- Foot joint of a drone's landing gear: fixes a leg to the middle of a skid.
- Datum: the skid's axis, which is y; the leg's axis is z, upward.
- Skid: 10 mm tube that runs straight through.
- Leg: 16 mm tube with a 1 mm wall, lower end at z = 7.
- Soft rings on the skid begin at y = ±21.
- The floor is 10 mm below the skid's axis. The leg leans 18° from upright, about y.
- Touchdown load: 170 N, of which 162 N run along the leg and 53 N across it.
- Grass, grit and knocks. Either tube may break and must be replaceable with hand tools.
- 100 a year.

Separate clamps for leg and skid would need more screws and more height. One 1.2 mm slit, running up from the skid's axis through the leg's bore, opens both bores, and two M3 screws close it. They sit at y = ±13, z = 11.5, beside the leg and above the skid, so each squeezes both tubes.

The leg enters 19 mm and stands on a shoulder at z = 7. The touchdown force goes in there, 162 N over the tube's 47 mm² end, or 3.4 MPa, and not through friction. Both barrels have 2.5 mm walls. A 9 mm web joins them and gives the screws their seats. The skid's barrel is 38 mm long, 2 mm short of the rings at each end, and clears the floor by 2.5 mm.

I print it in PA12 powder with the slit lying in the layers.

The part in build123d (millimetres):

```python
"""Tee. Origin on the skid's axis, the leg along z. One slit lets two screws squeeze both tubes."""

from build123d import *

M3_PRINTED = 3.4
LEAD_IN = 0.5
SLIT = 1.2  # in a one-piece clamp
TUBE_D = 16
SMALL_TUBE = 10
LEG_START = 7
SOCKET_D = 21
TEE_H, TEE_L, TEE_D, TEE_WEB = 26, 38, 15, 9
TEE_PINCH = [(side * 13, 11.5) for side in (1, -1)]
ABOVE = (Align.CENTER, Align.CENTER, Align.MIN)
CUT = Mode.SUBTRACT
TO_X = Rot(0, 90, 0)
TO_Y = Rot(-90, 0, 0)
TO_FRONT = Rot(90, 0, 0)  # turns +z to -y, and +y up


def outline(points, plane=Plane.XZ):
    with BuildSketch(plane) as sketch:
        with BuildLine():
            Polyline(*points, close=True)
        make_face()
    return sketch.sketch


def seat(place, d, depth, through=False):
    """Cuts a bore with a lead-in, down from a place on the piece's face."""
    r = d / 2
    far = [(r, LEAD_IN - depth), (r + LEAD_IN, -depth)] if through else [(r, -depth)]
    plane = Plane(place)
    section = outline([(0, 0), (r + LEAD_IN, 0), (r, -LEAD_IN), *far, (0, -depth)], Plane(place * TO_FRONT))
    revolve(section, Axis(plane.origin, plane.z_dir), mode=CUT)


with BuildPart() as tee:
    revolve(outline([(0, -TEE_D / 2 + 1), (3, -TEE_D / 2 + 1), (SOCKET_D / 2, 0), (SOCKET_D / 2, TEE_H - 1), (SOCKET_D / 2 - 1, TEE_H), (0, TEE_H)]), Axis.Z)
    with Locations(TO_Y):
        Cylinder(TEE_D / 2, TEE_L)
    extrude(outline([(-18, 0), (18, 0), (18, 14), (8, 23), (-8, 23), (-18, 14)], Plane.YZ), amount=TEE_WEB / 2, both=True)
    seat(Pos(0, 0, TEE_H), TUBE_D, TEE_H - LEG_START)
    seat(Pos(0, TEE_L / 2) * TO_Y, SMALL_TUBE, TEE_L, through=True)
    Box(SLIT, 2 * TEE_L, 2 * TEE_H, align=ABOVE, mode=CUT)
    with Locations(*[Pos(0, y, z) * TO_X for y, z in TEE_PINCH]):
        Cylinder(M3_PRINTED / 2, 2 * TEE_WEB, mode=CUT)

result = tee.part
```
